- Holds 10 litres of spray liquid under a drone.
- Datum: underside of two support tubes, at the aircraft's centre; x points aft, z up.
- Supports: M5 screws from above at (±100.4, ±63).
- Pump plate below: M5 screws at x = -65 and 0, y = ±40, with its top face at z = -225.
- Filler neck: 45.7 mm spigot, 58 mm flange, on top at x = 315, clear of the body. Outlet: 19.7 mm spigot at the lowest point, x = 80.
- Room: x from -220 to 400, y ±115, down to z = -260. Frame beams cross at x = ±195, 52 mm wide, down to z = -16.
- Load: 98 N of liquid, three times that in a hard landing.
- Farm chemicals, sun, daily rinsing. 200 a year.

A closed vessel of this size at 200 a year suits rotational moulding: the mould is cheap and the tank has no seam. HDPE resists the chemicals and can be welded. The process wants an even wall and soft corners, so the wall is 3 mm and the main corners have 11 mm radii. The sides have 2° of draft both ways from the parting.

The 180 mm wide belly rises between the beams. A lower tail passes 9 mm under the rear beam and brings the filler out behind the body. The tail's floor slopes down about 18° toward the belly, so its liquid runs forward. A small sump at x = 80 takes the outlet. About 11 litres fit below the filler.

To keep the mould simple, I cut eight 18 mm holes afterwards for closed, threaded bosses that are spin-welded in. The roof's four lie near the side walls, which carry the liquid's weight. All holes are cut in a jig once the tank has shrunk.

The model, in build123d:

```python
"""Tank. Its z = 0, the parting, lies 89 mm below the underside of the support tubes."""

import functools
import math
from build123d import *

ARM_Z = 425
ARM_ANGLES = (45, 135, 225, 315)
PLATE_T = 2
CLAMP_BELOW = 32
CLAMP_RS = (84, 142)
FLOOR_Z = ARM_Z - CLAMP_BELOW  # top of the frame's plate, under which the support tubes lie
BELLY_Z = FLOOR_Z - PLATE_T
TANK_Z, TANK_WALL, TANK_R, TANK_BLEND, TANK_DRAFT = 292, 3, 11, 4, 2
TANK_BOSS_FLANGE = (26, 4)
TANK_BOSS_HOLE = 18
BEARER_H = 10
BEARER_X = BEARER_Y = CLAMP_RS[1] * math.cos(math.radians(ARM_ANGLES[0]))
TANK_TOP, TANK_FLOOR, TAIL_TOP, SUMP_FLOOR = BELLY_Z - BEARER_H - TANK_BOSS_FLANGE[1] - TANK_Z, -132, 64, -164
TANK_SIDE = ((-190, -14), (-88, TANK_FLOOR), (128, TANK_FLOOR), (160, -98), (160, 66), (145, TANK_TOP), (-122, TANK_TOP), (-190, 12))
TANK_END = ((58, TANK_FLOOR), (100, -94), (100, 76), (92, TANK_TOP))  # one half
TANK_PLAN = ((-210, 30), (-124, 90), (122, 90), (180, 52))
TAIL_SIDE = ((110, -90), (362, -10), (362, TAIL_TOP), (110, TAIL_TOP))
TAIL_PLAN = ((100, 62), (356, 46))
SUMP_X, SUMP_SIZE, SUMP_SLOPE = 80, 56, 25
TANK_SCREW_Y = 63  # next to the walls, which carry the liquid
TANK_SCREWS = [(x, y) for x in (-BEARER_X, BEARER_X) for y in (-TANK_SCREW_Y, TANK_SCREW_Y)]
PUMP_PLATE_SCREWS = [(x, y) for x in (-65, 0) for y in (-40, 40)]
FILLER_X = 315
FILLER_HOLE = 46
OUTLET_HOLE = 20
UP = (Align.CENTER, Align.CENTER, Align.MIN)


def tan(degrees):
    return math.tan(math.radians(degrees))


def face(points, radius=0, inset=0):
    """A polygon, set in by inset, with its corners rounded."""
    with BuildSketch() as flat:
        with BuildLine():
            Polyline(*points, close=True)
        make_face()
        if inset:
            offset(amount=-inset, kind=Kind.INTERSECTION)
        if radius:
            fillet(flat.vertices(), radius)
    one = flat.sketch.face()
    return one if one.normal_at().Z > 0 else -one


def both_sides(half):
    """An outline that is symmetric about its first axis, from one half."""
    return [*half, *((a, -b) for a, b in reversed(half))]


def drafted(half_plan, draft, z=0.0):
    """Planes through the sides of a plan at the height z, leaning in by draft as they rise, and set in by the corner radius."""
    corners = [Vector(x, y, z) for x, y in both_sides(half_plan)]
    outs = [Vector(0, 0, 1).cross(b - a).normalized() + Vector(0, 0, tan(draft)) for a, b in zip(corners, corners[1:] + corners[:1])]
    return [Plane(at, z_dir=out).offset(-TANK_R) for at, out in zip(corners, outs)]


@functools.cache
def tank_cores():
    """Belly, tail and sump, each smaller all round by the corner radius."""
    with BuildPart() as belly:
        extrude(Plane.XZ * face(TANK_SIDE, inset=TANK_R), 150, both=True)
        extrude(Plane.YZ * face([*TANK_END, *((-y, z) for y, z in reversed(TANK_END))], inset=TANK_R), 250, both=True, mode=Mode.INTERSECT)
        for side in drafted(TANK_PLAN, TANK_DRAFT) + drafted(TANK_PLAN, -TANK_DRAFT):
            split(bisect_by=side, keep=Keep.BOTTOM)
    with BuildPart() as tail:
        extrude(Plane.XZ * face(TAIL_SIDE, inset=TANK_R), 150, both=True)
        for side in drafted(TAIL_PLAN, TANK_DRAFT) + drafted(TAIL_PLAN, -TANK_DRAFT):
            split(bisect_by=side, keep=Keep.BOTTOM)
    with BuildPart() as sump:
        with Locations((SUMP_X, 0, SUMP_FLOOR + TANK_R)):
            Box(200, 200, TANK_FLOOR - SUMP_FLOOR, align=UP)
        for side in drafted([(SUMP_X + end * SUMP_SIZE / 2, SUMP_SIZE / 2) for end in (-1, 1)], -SUMP_SLOPE, SUMP_FLOOR):
            split(bisect_by=side, keep=Keep.BOTTOM)
    return belly.part, tail.part, sump.part


@functools.cache
def tank_form(wall=0.0):
    """The tank as a solid; with wall, the room inside it."""
    belly, *lobes = [offset(core, TANK_R - wall, kind=Kind.ARC) for core in tank_cores()]
    with BuildPart() as form:
        add(belly)
        add(lobes)
        fillet(form.edges(Select.NEW), TANK_BLEND + wall)
    return form.part


TANK_BOSS_SEATS = [Pos(x, y, TANK_TOP) for x, y in TANK_SCREWS] + [Location((x, y, TANK_FLOOR), (180, 0, 0)) for x, y in PUMP_PLATE_SCREWS]

outside, inside = tank_form(), tank_form(TANK_WALL)
with BuildPart() as tank:
    add(outside)
    add(inside, mode=Mode.SUBTRACT)
    with Locations(*TANK_BOSS_SEATS):
        Cylinder(TANK_BOSS_HOLE / 2, 12, mode=Mode.SUBTRACT)
    with Locations((FILLER_X, 0, TAIL_TOP)):
        Cylinder(FILLER_HOLE / 2, 12, mode=Mode.SUBTRACT)
    with Locations((SUMP_X, 0, SUMP_FLOOR)):
        Cylinder(OUTLET_HOLE / 2, 12, mode=Mode.SUBTRACT)

result = tank.part
```
